One motor lifts both rear arms of a delivery robot. This shaft takes its torque and shares it between the two sides.

Positions in mm from the robot's middle plane, left positive:

1. Bearings 15 × 32 × 9 at 108 to 117 on each side, pressed on.
2. Pinions with 15 mm keyed bores at 125 to 143 on each side, with 8 mm spacers against the bearings. Each pinion's keyway is in line with a tooth.
3. Driven gear with a 17 mm keyed bore at 69 to 96.
4. The shaft must end within 148 on each side.
5. Both arms must stand at the same angle.
6. Worst load: one arm hangs free and the other takes the motor's whole peak, 54 N·m, through its pinion, whose teeth push with 3.2 kN at 132.
7. Slow, occasional turning in a greased, covered space. 20 a year.

Each piece slides on from its own end, so the diameters step down outward. The middle is 20 mm bright bar and needs no turning. On the left it drops to 17 mm at 69 for the gear, then to 15 mm at 108. On the right it goes straight to 15 mm. These steps are the shoulders for gear and bearings, and three circlip grooves hold the gear and pinions.

The pinions overhang, so the weak place is the 15 mm seat. There 3.2 kN × 19.5 mm = 62 N·m gives 188 MPa of bending, and 54 N·m gives 81 MPa of torsion. Together that is about 235 MPa, which quenched and tempered 42CrMo4 (yield 750 MPa) bears easily.

All three keyseats face the same way, so the teeth of both pinions line up and the arms stand alike. The bearing seats are ground to 15.012 mm for the press fit. The outer lands are 14.98 mm, so the bearings pass over them freely. The shaft is 293 mm long.

CAD program (OpenSCAD, mm):

```openscad
// Cross shaft.

$fn = 96;

eps = 0.01;

LEAD = 0.5;  // lead-in chamfer
B6002 = 15;  // bearing bore
KEY = [5, 5, 3];  // DIN 6885 key for shafts 15 and 17: width, height, depth
CLIPS = [[15, 14.3, 1.1], [17, 16.2, 1.1]];  // DIN 471: shaft, groove, slot
SLIP = 0.02;  // off a shaft under a keyed hub or a sliding bearing ring
SHAFT_PRESS = 0.012;
PINION_Y = [125, 143];
CROSS_HUB_Y = [69, 96];
CROSS_END = 146.5;
CROSS_BEARING = 108;
BLOCK_Y = [105, 117];
CROSS_D = 20;

free = B6002 - SLIP;
tight = B6002 + SHAFT_PRESS;
hub = 17 - SLIP;

module shaft() {
    rotate_extrude()
        polygon([
            [0, -CROSS_END],
            [free / 2 - LEAD, -CROSS_END],
            [free / 2, -CROSS_END + LEAD],
            [free / 2, -BLOCK_Y[1]],
            [tight / 2, -BLOCK_Y[1]],
            [tight / 2, -CROSS_BEARING],
            [CROSS_D / 2, -CROSS_BEARING],
            [CROSS_D / 2, CROSS_HUB_Y[0]],
            [hub / 2, CROSS_HUB_Y[0]],
            [hub / 2, CROSS_BEARING],
            [tight / 2, CROSS_BEARING],
            [tight / 2, BLOCK_Y[1]],
            [free / 2, BLOCK_Y[1]],
            [free / 2, CROSS_END - LEAD],
            [free / 2 - LEAD, CROSS_END],
            [0, CROSS_END]
        ]);
}

// A circlip's groove; the ring bears on the face at start.
module groove(clip, start, way = 1) {
    d = clip[0];
    slot = clip[2];
    translate([0, 0, min(start, start + way * slot)])
        difference() {
            cylinder(d = d + 1, h = slot);
            translate([0, 0, -eps])
                cylinder(d = clip[1], h = slot + 2 * eps);
        }
}

// DIN 6885 seat in a shaft along Z, toward +X.
module keyseat(d, middle, length) {
    width = KEY[0];
    height = KEY[1];
    depth = KEY[2];
    translate([d / 2 - depth, 0, middle])
        rotate([0, 90, 0])
            linear_extrude(height)
                hull()
                    for (side = [-1, 1])
                        translate([side * (length - width) / 2, 0])
                            circle(d = width);
}

difference() {
    shaft();

    keyseat(15, -(PINION_Y[0] + PINION_Y[1]) / 2, 16);
    keyseat(17, (CROSS_HUB_Y[0] + CROSS_HUB_Y[1]) / 2, 25);
    keyseat(15, (PINION_Y[0] + PINION_Y[1]) / 2, 16);

    groove(CLIPS[0], -PINION_Y[1], -1);
    groove(CLIPS[1], CROSS_HUB_Y[1]);
    groove(CLIPS[0], PINION_Y[1]);
}
```
